We need a see-through lid for a fibre splice tray, one that comes off by thumb and goes back many times. Origin at the tray's centre, x along its length.

The room inside the tray's walls reaches y = ±46.2 as far as x = ±70; beyond that it is a round end of radius 36.2 about x = ±74. The lid lies on flat supports. Pegs of 3 mm stand up at x = ±52, y = ±41. At x = ±38 barbs, 6 wide, point in from both long walls to y = ±45.5, with their tips 1.6 above the supports. The walls' outsides are at y = ±48 and have 16 mm gaps at x = ±52. The tray's mounting screws, at x = ±76, y = 0, should be reachable with the lid on. A paper-thin record label goes on the middle. 4,000 a year, -15 to +60 C.

The lid is a flat piece of clear polycarbonate, 1 mm thick, tough enough to be bent past the barbs again and again. Flat sheet needs only a steel-rule die, so there are no formed features; the snap is all in the outline.

I keep 0.3 mm of play to the walls. The long edges are then at y = ±45.9, and the barbs overlap them by 0.4 mm. With 1 mm of sheet the top lies 0.6 mm under the barbs' tips, on their slopes, so it doesn't rattle much.

Four tabs, 14 mm wide, pass through the gaps and stand 4 mm outside the walls for the thumbs. Holes of 3.5 mm drop over the pegs and locate the lid. Two 14 mm holes over the mounting screws let a driver through and also take a finger.

The model, in CadQuery:

```python
"""Tray lid."""

import cadquery as cq

TRAY_HALF = 48
WALL = 1.8
LOOP_X, LOOP_R = 74, 38
ROOM_X, ROOM_Y, ROOM_R = 70, TRAY_HALF - WALL, LOOP_R - WALL
TONGUE_X = 52
PEG_Y = 41
PEG_HOLE = 3.5
MOUNT_X = 76
LID_T = 1
LID_PLAY = 0.3
FINGER_D = 14
THUMB_W = 14
THUMB_Y = 52

LID_X, LID_Y, LID_R = ROOM_X - LID_PLAY, ROOM_Y - LID_PLAY, ROOM_R - LID_PLAY

loops = (
    cq.Workplane("XY")
    .rect(2 * (LOOP_X + LID_R), 2 * LID_R)
    .extrude(LID_T)
    .edges("|Z")
    .fillet(LID_R - 0.1)
)
room = cq.Workplane("XY").rect(2 * LID_X, 2 * LID_Y).extrude(LID_T).edges("|Z").fillet(2)
thumbs = (
    cq.Workplane("XY")
    .rarray(2 * TONGUE_X, 1, 2, 1)
    .rect(THUMB_W, 2 * THUMB_Y)
    .extrude(LID_T)
    .edges("|Z")
    .fillet(2)
)

lid = (
    loops.union(room)
    .union(thumbs)
    .faces(">Z")
    .workplane(origin=(0, 0, 0))
    .rarray(2 * MOUNT_X, 1, 2, 1)
    .hole(FINGER_D)
    .faces(">Z")
    .workplane(origin=(0, 0, 0))
    .rarray(2 * TONGUE_X, 2 * PEG_Y, 2, 2)
    .hole(PEG_HOLE)
)

result = lid
```
